The drive wheel's screws sit in a well at its hub, and this part hides them and keeps mud out. A dealer must be able to take it off with a flat blade and put it back.

Measure from the top face of the wheel's boss, outward along the axle:
- The boss face is 51 mm across.
- A collar, 46.8 mm across, rises 4 mm from it.
- Five barbs on the collar, each 14 degrees wide, reach a diameter of 49.1 mm. Their undersides are at 1.8 mm, and from 2.4 mm they slope back to the collar's top.

Nothing may stand more than 8 mm above the face, or the mower gets too wide. It brushes along hedges and walls, in full sun. 120,000 a year, two on each mower.

The barbs already give a snap, so the cap needs only a bead that passes them. I mould it in ASA, which stands sunlight and has the spring for a snap.

It is a shallow disc, 54 mm across and 6.5 mm high, with a 2 mm roof. A bead runs round inside the rim, 48.4 mm across, from 0.7 to 1.6 mm above the mouth. It passes the barbs with 0.35 mm of overlap on each side and comes to rest just under them. In the tool the bead is an undercut of 0.45 mm on each side, under 2% of its radius, which is small enough to strip off a plain core without slides. For that its upper face slopes at 45 degrees, from 1.15 mm above the mouth at the bead's crest to 1.6 mm at the rim's wall. A square face would shear on the core instead of riding off, and would catch just as squarely under the barbs when a dealer prises the cap.

The roof's underside lies 4.5 mm up, 0.5 mm clear of the collar, so the rim seats first. The rim stands out 1.5 mm over the boss all round, and a blade gets under it there. The outer edge is rounded, to slide along a wall.

The model, in FreeCAD:

```python
"""Wheel cap. A thin disc with a bead inside its rim; the rim stands out over the wheel's boss, where a blade can prise it off.
z runs outward along the axle, and the boss's face lies at z = 70."""

import math
import FreeCAD as App
import Part
from FreeCAD import Vector

CAP_R, CAP_Z, CAP_TOP = 27, 70, 76.5


def edges_of(corners):
    """Lines and arcs through corners (x, z) or (x, z, radius)."""
    spots, n, runs = [Vector(c[0], 0, c[1]) for c in corners], len(corners), []
    for k, c in enumerate(corners):
        p, r = spots[k], c[2] if len(c) > 2 else 0
        if not r:
            runs.append([p])
            continue
        a, b = (spots[k - 1] - p).normalize(), (spots[(k + 1) % n] - p).normalize()
        half = a.getAngle(b) / 2
        runs.append([p + a * (r / math.tan(half)), p + (a + b).normalize() * (r / math.sin(half) - r), p + b * (r / math.tan(half))])
    edges = []
    for k, run in enumerate(runs):
        if len(run) > 1:
            edges.append(Part.Arc(*run).toShape())
        edges.append(Part.LineSegment(run[-1], runs[(k + 1) % n][0]).toShape())
    return edges


def profile(corners):
    """A face in (radius, z), to revolve about the z axis."""
    return Part.Face(Part.Wire(edges_of(corners)))


r, z = CAP_R, CAP_Z
# The bead's upper face slopes at 45 degrees, to ride off the core and the barbs
cap = profile([(0, CAP_TOP), (r - 0.3, CAP_TOP, 3), (r, z), (r - 2.2, z), (r - 2.8, z + 0.7), (r - 2.8, z + 1.15), (r - 2.35, z + 1.6), (r - 2.4, CAP_TOP - 2, 1), (0, CAP_TOP - 2)]).revolve(Vector(0, 0, 0), Vector(0, 0, 1), 360)

result = cap
Part.show(result)
```
